- Job: backbone of a gait trainer's pelvis unit. It joins two powered legs to one post.
- Datum: centre line; heights above the floor.
- Behind: box post 40 wide, three M10 screws at 1,110, 1,290 and 1,345.
- In front: two level size 20 rails at 1,150 and 1,370, M5 every 60 out to 180 either side. Leg carriages run 60 to 160 from the centre.
- Leg cables pass through at 1,205, and move between 79 and 179 from the centre.
- Pad guide: four M5, 14 either side and 30 up and down from 1,220. Back post: two M6, 32 either side, at 1,412.
- Bearing brackets for a screw at 1,290 bolt on 220 either side, with two M6 each, 44 apart.
- Housing inside: 484 wide, 1,000 to 1,450, upper corners of radius 162. Seven M5 standoffs hold it.
- Load per leg: 1.1 kN, pulling on one rail and pushing on the other. 60 a year.

Nearly everything bolts to a flat face, front or back, so the part is a plate: 12 mm 6061-T6, 440 × 357 mm, cut by laser and drilled and tapped in a jig. The light alloy matters because the unit floats with the patient.

Two windows of 140 × 90 mm let the leg cables travel with the carriages. They weaken the plate beside the post. The narrowest strip, under a window, is 112 mm high; 1.1 kN at 110 mm gives 121 N m there, or 45 MPa, before the steel rail helps.

The upper corners have a radius of 110 mm, because square ones would pierce the rounded housing. The bearing brackets screw into the plate's side edges, with M6 threads 18 mm deep in the 12 mm thickness. Each leg's weight reaches the post through three M10 threads.

CAD program (CadQuery, mm):

```python
"""Pelvis plate."""

import cadquery as cq

SIDES = (1, -1)
ARM_YS = (550, 1085)
PELVIS_POST = (40, 60, 4, 8)
PELVIS_BOLTS = (1110, 1290, 1345)
PLATE_HALF, PLATE_SPAN, PLATE_T = 220, (1068, 1425), 12
PLATE_BACK = ARM_YS[0] - PELVIS_POST[1] / 2
PLATE_Y = PLATE_BACK - PLATE_T
RAIL_ZS = (1150, 1370)
RAIL_HOLES = range(-180, 181, 60)
WIDTH_SCREW = (432, 1290)
FRONT_STANDOFFS, REAR_STANDOFFS = [(0, 1320), (-140, 1082), (140, 1082)], [(s * 150, z) for s in SIDES for z in (1110, 1320)]
PELVIS_PAD = (285, 285, 70, 1220)
GUIDE_SCREW = (14, 30)
BACK_FOOT_Z = 1398


def corners(u, v, middle=(0, 0)):
    return [(middle[0] + a * u, middle[1] + b * v) for a in SIDES for b in SIDES]


END_SCREWS, BACK_FOOT_SCREWS = [(PLATE_Y + PLATE_T / 2, WIDTH_SCREW[1] + s * 22) for s in SIDES], [(s * 32, BACK_FOOT_Z + 14) for s in SIDES]
PLATE_CORNERS = (15, 110)

plate = (
    cq.Workplane("XZ", origin=(0, PLATE_BACK, 0))
    .center(0, sum(PLATE_SPAN) / 2)
    .rect(2 * PLATE_HALF, PLATE_SPAN[1] - PLATE_SPAN[0])
    .extrude(PLATE_T)
    .edges("|Y").edges("<Z").fillet(PLATE_CORNERS[0])
    .edges("|Y").edges(">Z").fillet(PLATE_CORNERS[1])
)

plate = (
    plate.faces("<Y").workplane(origin=(0, 0, 0))
    .pushPoints([(0, z) for z in PELVIS_BOLTS]).hole(10)
    .pushPoints([(x, z) for x in RAIL_HOLES for z in RAIL_ZS]).hole(5)
    .pushPoints(corners(*GUIDE_SCREW, (0, PELVIS_PAD[3])) + FRONT_STANDOFFS + REAR_STANDOFFS).hole(5)
    .pushPoints(BACK_FOOT_SCREWS).hole(6)
)

windows = (
    cq.Workplane("XZ", origin=(0, PLATE_BACK, 0))
    .pushPoints([(s * 120, 1225) for s in SIDES])
    .rect(140, 90)
    .extrude(PLATE_T)
    .edges("|Y").fillet(15)
)
plate = plate.cut(windows)

for s in SIDES:
    end_holes = (
        cq.Workplane("YZ", origin=(s * PLATE_HALF, 0, 0))
        .pushPoints(END_SCREWS)
        .circle(3)
        .extrude(-s * 18)
    )
    plate = plate.cut(end_holes)

result = plate
```
